- Joins the two servos of a robot's hip or ankle so that their axes cross; 16 a year.
- Datum: roll axis on the roll servo's front flange face; x sideways, y toward its head end, z forward, mm.
- Roll servo: M2.5 holes at (±15, 6.3) and (±8.5, -35.8). A lid, 22 wide, stands 2 proud from y -31 to 11.
- Pitch servo: its axis lies along x at z 31.1, flange faces 31.5 apart. M2.5 holes in both flanges at z 16.1, y -10.7 and -27.7. On each flange a like lid stands 2 proud from z 20.1 to 42.1.
- Between the servos, at z 5.15 to 7.15, a fork's cheek comes in from the head end. It is at most 28 wide, 28 from the axis, tapers to a 12 radius end, and swings up to 60° to either side.
- A 2.2 thick lead crosses at y -37.2.
- Load: 3.7 N m at stall about the roll axis.

The link has to hold one servo in front of another and leave a gap for a swinging cheek. A web on the roll servo's flange with four fingers reaching forward does it in one piece of 1.5 mm 5052-H32, laser-cut and folded.

The fingers are 7 mm wide and stand 31.7 apart, 0.1 play a side. Stall torque pushes one side toward the head and the other toward the tail: 3,700 / (2 x 31.7) = 58 N a finger. Over the 10 mm from root to screw, that bends it to 58 x 10 / (1.5 x 7² / 6) = 47 MPa.

At 60° the cheek's edge comes down to about y -5.6 where it passes the sides. They therefore start at -7.2. Toward the head the web runs on as two flat strips to the upper screws, under the cheek.

The window for the lid is open at that end. Low kerbs join the fingers and stiffen the web toward the tail. They stop at y -34, so the lead passes behind them.

CAD program (build123d, mm):

```python
"""Block link. Its web lies on the roll servo's front flange; four fingers take the pitch servo."""

from build123d import *

SERVO_W, SERVO_L, SERVO_H = 35.6, 50.6, 35.5
SERVO_HEAD = 12  # axis to the head end
SERVO_TAIL = SERVO_L - SERVO_HEAD
FLANGE_SPAN = 31.5
LID_W, LID_TAIL, LID_R = 22, 31, 3  # the raised lid on each face
HOLE_PITCH, HOLE_EDGE, FIRST_ROW = 17, 2.8, 6.3
HOLE_X = SERVO_W / 2 - HOLE_EDGE
ROWS = [FIRST_ROW - k * HOLE_PITCH for k in range(3)]
TAIL_HOLES = [(s * HOLE_PITCH / 2, HOLE_EDGE - SERVO_TAIL) for s in (1, -1)]
DISC_SPAN = 41.8
DISC_FACE, LID_FACE, FLANGE_FACE = DISC_SPAN / 2, SERVO_H / 2, FLANGE_SPAN / 2
BEARING_W = 2.5
IDLER_GAP = DISC_FACE - LID_FACE - BEARING_W  # between a servo's lid and the bearing disc on its undriven side
FORK_T = 2
CHANNEL_T = 1.5
M25_CLEAR = 2.7
LID_CLEAR = 0.3
SLIP = 0.1
CHANNEL_SPAN = FLANGE_SPAN + 2 * SLIP
CHANNEL_BACK = 2 * CHANNEL_T  # from the servo's edge to a channel's outer face
SIDE_REACH = SERVO_W / 2 + CHANNEL_BACK
YOKE_SPAN = 2 * (SIDE_REACH + IDLER_GAP + BEARING_W)
ROLL_Y = YOKE_SPAN / 2 + FORK_T + DISC_FACE  # the roll servo stands behind the pitch servo
LINK_FINGER, LINK_RIM, LINK_KERB, KERB_END = 7, 3.5, 6.5, 34


def round_holes(spots, d):
    with BuildSketch() as holes:
        with Locations(*spots):
            Circle(d / 2)
    return holes.sketch


def folded(span, t, cheek, radius=None):
    """A U of sheet: the base's outer face on z = 0, span between the cheeks along x, their outline given in y and z."""
    radius, box = radius or t, cheek.bounding_box()
    with BuildPart() as channel:
        with BuildSketch(Plane.XZ):
            RectangleRounded(span + 2 * t, 2 * box.max.Y + 20, radius + t, align=(Align.CENTER, Align.MIN))
            with Locations((0, t)):
                RectangleRounded(span, 2 * box.max.Y + 20, radius, align=(Align.CENTER, Align.MIN), mode=Mode.SUBTRACT)
        extrude(amount=box.size.X + abs(box.center().X), both=True)
        extrude(Plane.YZ * cheek, amount=span, both=True, mode=Mode.INTERSECT)
    return channel.part


def lip(y0, y1, height, holes, d):
    """A plain flange from y0 to y1 with round corners and a row of holes."""
    with BuildSketch() as outline:
        with Locations(((y0 + y1) / 2, height / 2)):
            Rectangle(y1 - y0, height)
        fillet(outline.vertices().group_by(Axis.Y)[-1], 2)
        add(round_holes(holes, d), mode=Mode.SUBTRACT)
    return outline.sketch


LINK_HOLES = [(s * HOLE_X, ROWS[0]) for s in (1, -1)] + TAIL_HOLES

reach = ROLL_Y - FLANGE_FACE - HOLE_X
tail, y0, y1 = TAIL_HOLES[0][1] - LINK_RIM, ROWS[2] - LINK_FINGER / 2, ROWS[1] + LINK_FINGER / 2
relief = CHANNEL_SPAN / 2 - CHANNEL_T - 0.2  # a shallow relief leaves the web its width
with BuildSketch() as fingers:
    add(lip(y0, y1, reach + LINK_RIM, [(y, reach) for y in ROWS[1:]], M25_CLEAR))
    with Locations((-KERB_END, 0)):  # a kerb stiffens the web up to its tail screws; the pitch servo's lead passes its end
        Rectangle(KERB_END + y0, LINK_KERB, align=(Align.MIN, Align.MIN))
    fillet(fingers.vertices().filter_by_position(Axis.Y, LINK_KERB - 0.1, LINK_KERB + 0.1), 1)
    with Locations(((y0 + y1) / 2, 4 * CHANNEL_T)):
        RectangleRounded(HOLE_PITCH - LINK_FINGER, 2 * reach, 2, align=(Align.CENTER, Align.MIN), mode=Mode.SUBTRACT)
with BuildPart() as link:
    add(folded(CHANNEL_SPAN, CHANNEL_T, fingers.sketch))
    with BuildSketch() as web:
        with Locations((0, tail)):
            Rectangle(2 * relief, -KERB_END - tail, align=(Align.CENTER, Align.MIN))
        fillet(web.vertices().group_by(Axis.Y)[0], LINK_RIM)
        with Locations((0, y1)):
            Rectangle(2 * relief, 2 * CHANNEL_T)
        with Locations((0, y1 + CHANNEL_T)):
            RectangleRounded(2 * (HOLE_X + LINK_RIM), ROWS[0] + LINK_RIM - y1 - CHANNEL_T, 2, align=(Align.CENTER, Align.MIN))
    extrude(amount=CHANNEL_T)
    with BuildSketch():
        with Locations((0, -LID_TAIL - LID_CLEAR)):
            RectangleRounded(LID_W + 2 * LID_CLEAR, SERVO_L, LID_R + LID_CLEAR, align=(Align.CENTER, Align.MIN))
        add(round_holes(LINK_HOLES, M25_CLEAR))
    extrude(amount=CHANNEL_T, mode=Mode.SUBTRACT)

result = link.part
```
